Please design the lowest piece of a robot's thigh guard, the one that crosses in front of the knee. It keeps bench edges and hands off the joint.

Heights are from the hip's pivot, with the knee's axis at z = −468; y is rearward and x sideways from the thigh's middle. The thigh frame offers a flat at y = −63, z = −373, with two M3 threads at x = ±5. The guard's next piece ends at z = −328 in front and z = −386 at the sides. Its lugs reach down behind this piece, with faces at x = ±54 and a small screw in each at y = −11, z = −394.

The outside continues the guard's surface: 136 mm wide with its front at y = −73 at z = −373, and 116 mm wide with its front at y = −58 at z = −415. The knee's fork and sensor reach 26 mm to each side. Allow for a push of 100 N on the lower edge. 60 a year.

The surface curves both ways and only 60 are made a year, so this is a print: sintered nylon, smoothed and painted. It is a band round the front of the knee, 4.5 mm thick, with a strap 30 mm wide and just as thick that runs up its middle to the frame.

The two side joints share a push, so I give the strap half of it. At the lower edge, 50 N acts 52 mm below the pad: 2,600 N mm. A plain strap 20 mm wide and 4 mm thick would see about 49 MPa, roughly nylon's strength. A rib inside, 16 mm wide and 2.5 mm high, would bring it down to about 22 MPa, but the full 6.5 mm would touch the frame. At 30 mm wide and 4.5 mm thick, without a rib, the strap sees about 26 MPa and clears the frame by about 0.5 mm.

The wall leans, so its thickness must be true square to its surface. With an inner surface shifted 4 mm in and about as far down, the band would be only about 2 mm thick in front, and the narrow strap below the pad 3 mm, or 4.8 mm with its rib: about 39 MPa, too near nylon's strength. So the inner surface is shifted 4.5 mm in and a quarter of that up, which keeps the wall within 0.2 mm of its 4.5 mm.

A solid pad, 24 mm wide like the frame, stands on the frame's flat, with 5 mm of nylon under the heads of its two M3 screws. At the sides, small pillars behind the skin sit on the next piece's lugs, and the screws sink into them from outside.

The part in CadQuery (millimetres):

```python
"""Cage loop. The loop over the knee, with its strap."""

import math
import cadquery as cq

CLEAR = 3.4  # ISO 273 clearance hole for M3
SINK = 6  # counterbore for an ISO 4762 M3 head
TAPPER_CLEAR, TAPPER_HEAD = 2.6, 4.8  # round a 2.2 self-tapping screw
LOOP_SCREWS = (5, -63, -373)  # a pair, on the frame's flat
LAP = (54, -11, -394)  # the screwed joints in the cage's sides
LAP_SEAM = -386
CAGE_WALL = 4.5
# rows of (z, x0, x1, y0, y1, n, mid)
CAGE_ROWS = [(-445, -50, 50, -42, 50, 2, 10), (-415, -58, 58, -58, 70, 2, 10), (-373, -68, 68, -73, 88, 2.1, 5), (-308, -81, 81, -91, 110, 2.3, -5),
             (-250, -82, 82, -97, 130, 2.4, -5), (-190, -81, 81, -96, 150, 2.4, -5), (-124, -80, 80, -89, 160, 2.4, -5), (-70, -78, 78, -80, 160, 2.8, -5),
             (40, -72, 72, -46, 146, 2.8, -5)]
KNEE_LOOP = [(-80, -414), (-22, -416), (-6, -290), (10, -280), (-8, -432), (-80, -430)]  # (y, z)
STRAP_SEAM = -328


def section(z, x0, x1, y0, y1, n, mid):
    """The outline across Z at z, widest at mid. n: 2 an ellipse, 3 full, 6 nearly square."""
    x, half, edges = (x0 + x1) / 2, (x1 - x0) / 2, []
    for high in (y1 - mid, y0 - mid):
        fine = []
        for k in range(401):
            t = k * math.pi / 400
            rise = abs(math.sin(t)) ** (2 / n) if 0 < k < 400 else 0
            across = math.copysign(abs(math.cos(t)) ** (2 / n), math.cos(t))
            fine.append(cq.Vector(x + half * across, mid + high * rise, z))
        run = [0]
        for a, b in zip(fine, fine[1:]):
            run.append(run[-1] + (b - a).Length)
        points = [fine[0]]
        for k in range(1, 12):
            s = run[-1] * k / 12
            i = sum(r <= s for r in run) - 1
            points.append(fine[i] + (fine[i + 1] - fine[i]) * ((s - run[i]) / (run[i + 1] - run[i])))
        points.append(fine[-1])
        ways = [cq.Vector(0, math.copysign(run[-1] / 12, way * high), 0) for way in (1, -1)]
        edges.append(cq.Edge.makeSpline(points, tangents=ways, parameters=list(range(13)), scale=False))
    return cq.Wire.assembleEdges(edges)


def evened(rows, count):
    """Rows at even steps, on curves that pass through the given ones and never overshoot them."""
    steps = [math.hypot(b[0] - a[0], max(abs(v - u) for u, v in zip(a[1:5], b[1:5]))) for a, b in zip(rows, rows[1:])]
    rates = [[(v - u) / h for u, v in zip(a, b)] for a, b, h in zip(rows, rows[1:], steps)]
    slopes = [rates[0], *([2 * p * q / (p + q) if p * q > 0 else 0 for p, q in zip(a, b)] for a, b in zip(rates, rates[1:])), rates[-1]]
    out = []
    for i in range(count):
        s, k = i * sum(steps) / (count - 1), 0
        while k < len(steps) - 1 and s > steps[k]:
            s, k = s - steps[k], k + 1
        t, h = s / steps[k], steps[k]
        out.append([(1 + 2 * t) * (1 - t) ** 2 * a + t * (1 - t) ** 2 * h * p + t * t * (3 - 2 * t) * b + t * t * (t - 1) * h * q
                    for a, b, p, q in zip(rows[k], rows[k + 1], slopes[k], slopes[k + 1])])
    return out


def skin(rows, wall=0, ends=(1, 1)):
    """A smooth body through rows. With a wall: the room inside it, closed (1) or open (-1) at each end."""
    first, last = rows[0][0], rows[-1][0]
    start, end = first + wall * ends[0], last - wall * ends[1]
    rows = [(start + (z - first) * (end - start) / (last - first), x0 + wall, x1 - wall, y0 + wall, y1 - wall, n, mid)
            for z, x0, x1, y0, y1, n, mid in rows]
    return cq.Workplane(obj=cq.Solid.makeLoft([section(*r) for r in evened(rows, 2 * len(rows))]))


# The room is raised by a quarter of the wall, so that the leaning wall has its full thickness square to its surface.
cage_shell = skin(CAGE_ROWS).cut(skin(CAGE_ROWS, CAGE_WALL, (0.25, -0.25)))
within = skin(CAGE_ROWS, 1)

# The loop up to the lap seam, and its strap
loop = (
    cq.Workplane("YZ", origin=(-100, 0, 0))
    .polyline(KNEE_LOOP).close().extrude(200)
    .edges(cq.selectors.NearestToPointSelector((0, -22, -416))).fillet(22)
    .edges(cq.selectors.NearestToPointSelector((0, -8, -432))).fillet(34)
)
above = cq.Workplane("XY", origin=(0, -50, LAP_SEAM)).box(200, 140, 116, centered=(True, True, False))
strap = cq.Workplane("XY", origin=(0, -75, -422)).box(30, 90, STRAP_SEAM + 422, centered=(True, True, False))
loop = loop.cut(above).union(strap).intersect(cage_shell)

# A pad that stands on the frame's flat, with a pair of screws
x, y, z = LOOP_SCREWS
pad = cq.Workplane("XY", origin=(0, y - 15, z)).box(2 * (x + 7), 30, 10).intersect(within)
seats = cq.Workplane("XZ", origin=(0, y - 5, z)).pushPoints([(-x, 0), (x, 0)])
loop = (
    loop.union(pad)
    .cut(seats.circle(CLEAR / 2).extrude(-5))
    .cut(seats.circle(SINK / 2).extrude(150))
)

# Bosses that rise from the lap faces to the wall of the shell, with seats for self-tapping screws
x, y, z = LAP
for side in (-1, 1):
    face = cq.Workplane("YZ", origin=(side * x, y, z))
    seat = cq.Workplane("YZ", origin=(side * (x + 3), y, z))
    loop = (
        loop.union(face.circle(8 / 2).extrude(side * 150).intersect(within))
        .cut(face.circle(TAPPER_CLEAR / 2).extrude(side * 3))
        .cut(seat.circle(TAPPER_HEAD / 2).extrude(side * 150))
    )

result = loop
```
